A toy horse's right hind foot is split into two halves that close over two links; this is the half nearer the body. Take the hock as datum, x toward the heel, y up, z outward from the middle of the links. Both links are 2 mm thick with 2.9 mm eyes, 4.7 mm across their outside, one at the hock and one at the heel, (7, 0). The hoof ends in a round of 1.2 mm radius, whose centre belongs 17.5 mm from the hock, 94 degrees down from the heel line. The outer half meets it at z 0, and is cut back to z 1.15 round the links. It has 1.8 mm holes at the hock, at the heel to z 3.15, and at (1.85, -6.1) to a depth of 1.3 mm. A pin from outside fills the hock's hole down to z 2.35. The foot folds through 62 degrees with every stride and carries about 1 N. Make 100,000 a year.

All three pegs stand on this half, so the links drop over them and the outer half presses on last. ABS suits the pressed pegs, and the piece moulds in one straight pull.

The two link joints are 2.7 mm journals, 0.2 mm under the eyes. Round them the foot is cut back to z -1.15, which leaves a floor of 1.2 mm and 0.15 mm of play beside each link.

Each journal ends in a six-sided peg, 0.14 mm tight in its hole. The heel's peg is 2 mm long and does nearly half of the holding. The hock's peg stops at z 2.25, because the pin fills the hole from 2.35 outward. A third peg, 1.25 mm long, stands lower down toward the hoof and keeps the seam from gaping there.

Below the links the foot is solid and thins from about 2.3 mm to 1.8 mm at the hoof. Its outer edge is rounded.

CAD program (FreeCAD, mm):

```python
"""Hind foot inner right.

It is drawn with z outward and mirrored at the end: the finished piece has z toward the body, and its pegs point to -z.
"""

import math
import FreeCAD as App
import Part
from FreeCAD import Vector

WALL = 1.2
FIRM = 0.14  # a peg's crush lands are this much over its hole: still tight with peg and hole each 0.05 off
LAND = 6  # degrees of the round that each land keeps
END_PLAY = 0.15
LEG_PEG = 2.7
PEG_HOLE = 1.8
FOOT_ARM = 7
FOOT_LENGTH = 17.5
FOOT_ANGLE = 94
LEG_LINK_T = 2
LEG_GAP = LEG_LINK_T / 2 + END_PLAY
LEG_HALF = LEG_GAP + WALL
SMALL_EYE = 4.7
FOOT_LOBE, HOOF_R = 2.4, 1.2
FOOT_TAPER = 0.03
LEG_EDGE = 0.7
HOOF_PEG_AT, HOOF_PEG = 0.35, 1.25  # share of the foot's length, and the peg's length
KNUCKLE_TOP = LEG_HALF + 0.8

ORIGIN = Vector(0, 0, 0)
Z_AXIS = Vector(0, 0, 1)


def polar(radius, angle):
    return Vector(radius * math.cos(math.radians(angle)), radius * math.sin(math.radians(angle)), 0)


def normals(points):
    """Unit vectors to the left of a closed run of points."""
    ways = [(b - a) * (1 / (b - a).Length ** 2) for a, b in zip(points, points[1:] + points[:1])]
    return [Z_AXIS.cross(a + b).normalize() for a, b in zip(ways[-1:] + ways, ways)]


def spans(points, inset=0, z=0, slope=0):
    """Control points of each span of a smooth anticlockwise outline, set in by inset, on a plane through z that rises along y."""
    knots = [(p + n * inset, n.cross(Z_AXIS)) for p, n in zip(points, normals(points))]
    outline = []
    for (a, u), (b, v) in zip(knots, knots[1:] + knots[:1]):
        reach = (b - a).Length * 0.34
        outline.append([Vector(p.x, p.y, z + slope * p.y) for p in (a, a + u * reach, b - v * reach, b)])
    return outline


def cap(outline):
    edges = []
    for span in outline:
        curve = Part.BezierCurve()
        curve.setPoles(span)
        edges.append(curve.toShape())
    return Part.Face(Part.Wire(edges))


def wall_through(*outlines):
    faces = []
    for net in zip(*outlines):
        surface = Part.BezierSurface()
        surface.increase(3, 3)
        for i, row in enumerate(net, 1):
            for j, pole in enumerate(row, 1):
                surface.setPole(i, j, pole)
        faces.append(surface.toShape())
    return faces


def pillow(points, height, edge, slope=0, lean=0.07):
    """A drafted solid on an outline, rounding over into its top."""
    profile = ((0, 0), (lean, 0.8), (lean + 0.05 * edge, 0.97), (edge, 1))
    outlines = [spans(points, inset, rise * height, rise * slope) for inset, rise in profile]
    return Part.Solid(Part.Shell([cap(outlines[0]), *wall_through(*outlines), cap(outlines[-1])]))


def peg(at, hole, z0, z1, lead=0.25):
    """A peg with six flats: the narrow lands between them crush in the round hole, which spares its wall."""
    d = hole + FIRM
    profile = Part.makePolygon([
        Vector(0, 0, z0),
        Vector(0, d / 2, z0),
        Vector(0, d / 2, z1 - lead),
        Vector(0, d / 2 - 0.6 * lead, z1),
        Vector(0, 0, z1),
        Vector(0, 0, z0),
    ])
    pin = Part.Face(profile).revolve(ORIGIN, Z_AXIS, 360)

    flats = d * math.cos(math.radians(30 - LAND / 2))
    corners = [polar(flats / math.sqrt(3), 60 * k) + Vector(0, 0, z0 - 1) for k in range(6)]
    hexagon = Part.Face(Part.makePolygon(corners + corners[:1]))
    return pin.common(hexagon.extrude(Vector(0, 0, z1 - z0 + 2))).translated(at)


def link_peg(at, top):
    """A journal for a link, whose tip is pressed into the outer half."""
    journal = Part.makeCylinder(LEG_PEG / 2, 2 * LEG_GAP + 0.1, at + Vector(0, 0, -LEG_GAP - 0.1))
    return journal.fuse(peg(at, PEG_HOLE, LEG_GAP, top))


heel = Vector(FOOT_ARM, 0, 0)
toe = polar(FOOT_LENGTH, -FOOT_ANGLE)


def foot_form():
    """A foot about its hock, with the heel pin level."""
    outline = [heel + polar(FOOT_LOBE, a) for a in (-35, 10, 55, 100)] + [heel * 0.5 + Vector(0, 1.8, 0)]
    outline += [polar(FOOT_LOBE, a) for a in (80, 125, 170, 215)]
    outline += [toe * k - Vector(1.4, 0, 0) for k in (0.25, 0.5, 0.75)]
    outline += [toe + polar(HOOF_R, a) for a in (165, 220, 275, 330)]
    outline += [heel + (toe - heel) * k + Vector(1.2, 0, 0) for k in (0.8, 0.55, 0.3)]
    return pillow(outline, LEG_HALF, LEG_EDGE, slope=FOOT_TAPER)


def foot_room(z0, z1):
    y0 = -SMALL_EYE / 2 - 0.4
    return Part.makeBox(24, 5 - y0, z1 - z0, Vector(-12, y0, z0))


def foot_inner():
    half = foot_form().mirror(ORIGIN, Z_AXIS)
    half = half.cut(foot_room(-LEG_GAP, 1))
    hoof_peg = heel * ((1 - HOOF_PEG_AT) / 2) + toe * HOOF_PEG_AT
    return half.multiFuse([
        # The hock's peg shares its hole with the pin
        link_peg(ORIGIN, LEG_HALF - 0.1),
        link_peg(heel, KNUCKLE_TOP),
        peg(hoof_peg, PEG_HOLE, 0, HOOF_PEG),
    ])


piece = foot_inner()

result = piece.mirror(ORIGIN, Z_AXIS)
Part.show(result)
```
